A laser welding head protects its lens with a cover glass that spatter soon spoils. Design the drawer that carries this glass into the beam. Datum: the beam axis, at the slot's roof.

- The slot is 58 mm wide and 14 mm deep, and runs through a body that reaches 45 mm either side of the axis. The nozzle holder closes it from below.
- On the entry side the body has two M4 threads, 36 mm either side of the axis and 7 mm below the roof.
- The glass is 50 mm across and 3 mm thick.
- On top of it lies a spring-loaded ring seal, 50.2 mm outside and 3.2 mm high when free. It must travel with the drawer and press on the roof.
- The roof's opening for the beam is 40 mm across. It has a lead-in of 0.5 mm, and the slot's mouth one of 1 mm, for the seal to slide in under.
- The beam is at most 24 mm wide.

Welders change the glass in the cell. The lens room must stay shut while the drawer is in.

The drawer has to slide easily yet press its seal against the roof. I mill it from 6061 plate and anodise it. It is 57.8 mm wide and 13.9 mm thick, 0.1 mm clear on each side and at the top.

The pocket is 50.1 mm across, so the glass drops in and the slightly larger seal is gripped. Its floor lies 6 mm below the roof. Glass and free seal together are 6.2 mm high, so closing the drawer squeezes the seal by 0.2 mm and holds the glass down.

Under the glass, 8 mm of floor remains, with a 38 mm opening. That leaves a 6 mm ledge for the glass and 7 mm around the beam.

A head 86 mm wide and 6 mm thick covers the slot's mouth and takes the two screws. Round reliefs in the corners behind it let it seat flat.

CAD program (CadQuery, mm):

```python
"""Drawer. The beam runs along +X at y = 0, z = 280. The slot's roof is at x = 276, so down is +X; the head is toward -Y."""

import cadquery as cq

CLEARANCE = {3: 3.4, 4: 4.5, 5: 5.5, 6: 6.6, 8: 9, 10: 11, 12: 13.5, 16: 17.5, 20: 22}

BEAM_OUT = 280
BODY_TO = 290
BODY_HALF = 45

LENS_D = 50
DRAWER_WIDE, DRAWER_T, DRAWER_BORE, GLASS_D, GLASS_T = 58, 14, 38, LENS_D, 3
GLASS_SEAL_HIGH = 3
DRAWER_SCREW = 4

COVER_GLASS = BODY_TO - DRAWER_T + GLASS_SEAL_HIGH + GLASS_T

top, half = BODY_TO - DRAWER_T + 0.1, DRAWER_WIDE / 2 - 0.1

drawer = (
    cq.Workplane("YZ", origin=(top, 0, BEAM_OUT))
    .moveTo(BODY_HALF, -half)
    .lineTo(BODY_HALF, half)
    .lineTo(8 - BODY_HALF, half)
    .threePointArc((4 - BODY_HALF, half - 4), (-BODY_HALF, half))  # reliefs, so that the head seats
    .lineTo(-BODY_HALF, 43)
    .lineTo(-BODY_HALF - 6, 43)
    .lineTo(-BODY_HALF - 6, -43)
    .lineTo(-BODY_HALF, -43)
    .lineTo(-BODY_HALF, -half)
    .threePointArc((4 - BODY_HALF, 4 - half), (8 - BODY_HALF, -half))
    .close()
    .extrude(DRAWER_T - 0.1)
)

# light bore, with the seat of the cover glass
drawer = (
    drawer.faces("<X")
    .workplane(origin=(top, 0, BEAM_OUT))
    .cboreHole(DRAWER_BORE, GLASS_D + 0.1, COVER_GLASS - top)
)

# screw holes through the head
drawer = (
    drawer.faces("<Y")
    .workplane(origin=(BODY_TO - DRAWER_T / 2, -BODY_HALF - 6, BEAM_OUT))
    .pushPoints([(0, s * 36) for s in (-1, 1)])
    .hole(CLEARANCE[DRAWER_SCREW])
)

result = drawer
```
